This part is the front of a 19-inch 1U patch panel and carries everything else on the rack posts: M6 screws on 465.1 x 31.75 mm, front 482.6 mm wide, 450 mm between posts. Measure from the post face (y = 0, rear negative), the lower edge (z = 0) and the middle (x = 0). Four port holders enter from the front at x = ±54 and ±162, each with a body 105.9 mm wide from z = 4.75 to 33.05. Each has 1.4 mm between its bezel and the shoulders of two 22 mm wide latches. These catch outside z = 3 and 40.6, with a 10 mm tab passing forward. Sprung earth tongues, 26 mm either side of each holder's middle, press on the lower and upper edges of its opening and need bare or plated metal there. A rear channel 41.2 mm high is joined on inside. Two cable arms, 1 mm thick with outer faces at x = ±222, bring lugs 2.4 mm deep against the post face plane and need a 2.9 mm screw at x = ±218.1, z = 18.8. Ports are pushed with 50 N, and each arm carries 25 N at y = -75.5. We need 30,000 a year.

The holders' 1.4 mm grip settles the sheet: 1.2 mm steel DC01 leaves 0.2 mm of play. A progressive die pierces it and folds a flange along top and bottom, reaching back to y = -7.6. Nickel follows once the rear channel is welded in, so the earth contacts stay conductive.

The windows are 106.2 x 28.6 mm, 0.15 mm clear of the holder on every side. That leaves 1.8 mm webs, 1.5 thicknesses, which is about the least that pierces cleanly. Each latch gets a T-slot, 22.6 mm wide inside and 10.6 mm at the neck, so the latch passes and its shoulders catch beside the tab.

At the ends the flanges run on to x = ±223.5 but start at y = -2.6. The arms' lugs slide sideways into the gap between flange and ear and cannot pull out rearward. Reliefs separate the folds from the ears, which stay flat on the posts. The arm screws pass through 3.1 mm holes.

The part in CadQuery (millimetres):

```python
"""Frame."""

import cadquery as cq

PLAY, CUT_PLAY = 0.2, 0.3  # usual, and where bends, welds or paint add their scatter
WIDTH, HEIGHT, EAR_R = 482.6, 43.6, 3  # IEC 60297, 19 inch, 1U
RACK_PITCH, RACK_SLOT = (465.1, 31.75), (11, 7)  # IEC 60297, for M6
STEEL, BEND_R = 1.2, 0.6
FLANGE_Y = -7.6
TAB_X, TAB_Y = 223.5, -2.6  # flange ends that carry the tray
FRAME_WINDOW_Z = (4.6, 33.2)
SHOULDER_Z, NECK_W = 3, 10.6  # each latch catches behind the shoulders of a T-slot
HOLDER_PITCH, WINDOW_W = 108, 106.2
HOLDER_XS = [(i - 1.5) * HOLDER_PITCH for i in range(4)]
PORT_Z = 18.8
LATCH_W = 22
LEG_Z = (5.7, 7.2)
TRAY_T, ARM_X = 1, 222  # ARM_X: the arms' outer faces
ARM_IN = ARM_X - TRAY_T
FIX_X = 218.1
FIX_D = 2.9


def block(width, y, z, xs=(0,)):
    """Boxes of one width over the ranges y and z, one at each of xs."""
    return (
        cq.Workplane("XY", origin=(0, 0, sum(z) / 2))
        .pushPoints([(x, sum(y) / 2) for x in xs])
        .box(width, abs(y[1] - y[0]), abs(z[1] - z[0]))
    )


def upper(shape):
    """The top latch's counterpart of a shape at the bottom one."""
    return shape.mirror("XY", (0, 0, HEIGHT / 2))


half, zone, end = STEEL / 2, BEND_R + STEEL, ARM_IN - PLAY
ear = ARM_X + CUT_PLAY

inside = block(2 * end, (FLANGE_Y, 0), (STEEL, HEIGHT - STEEL)).edges("|X and >Y").fillet(BEND_R)
frame = block(2 * end, (FLANGE_Y, STEEL), (0, HEIGHT)).edges("|X and >Y").fillet(zone).cut(inside)

# ears, with bend reliefs
rack_slots = (
    cq.Workplane("XZ", origin=(0, STEEL, HEIGHT / 2))
    .rarray(*RACK_PITCH, 2, 2)
    .slot2D(*RACK_SLOT)
    .extrude(STEEL)
)
ears = (
    block(WIDTH, (0, STEEL), (0, HEIGHT))
    .edges("|Y")
    .fillet(EAR_R)
    .cut(block(2 * ear, (0, STEEL), (0, HEIGHT)))
    .union(block(2 * ear, (0, STEEL), (zone + half, HEIGHT - zone - half)))
    .cut(rack_slots)
)
frame = frame.union(ears)

fix_holes = (
    cq.Workplane("XZ", origin=(0, STEEL, PORT_Z))
    .pushPoints([(-FIX_X, 0), (FIX_X, 0)])
    .circle((FIX_D + PLAY) / 2)
    .extrude(STEEL)
)
frame = frame.cut(fix_holes)

tabs = block(2 * TAB_X, (FLANGE_Y, TAB_Y), (0, STEEL)).edges("|Z").fillet(0.8)
frame = frame.union(tabs).union(upper(tabs))

frame = frame.cut(block(WINDOW_W, (0, STEEL), FRAME_WINDOW_Z, HOLDER_XS))

# T-slots for the latches
for width, z in (LATCH_W + 2 * CUT_PLAY, (SHOULDER_Z, LEG_Z[1] + CUT_PLAY)), (NECK_W, (0, SHOULDER_Z)):
    slots = block(width, (-BEND_R, STEEL), z, HOLDER_XS)
    frame = frame.cut(slots).cut(upper(slots))

result = frame
```
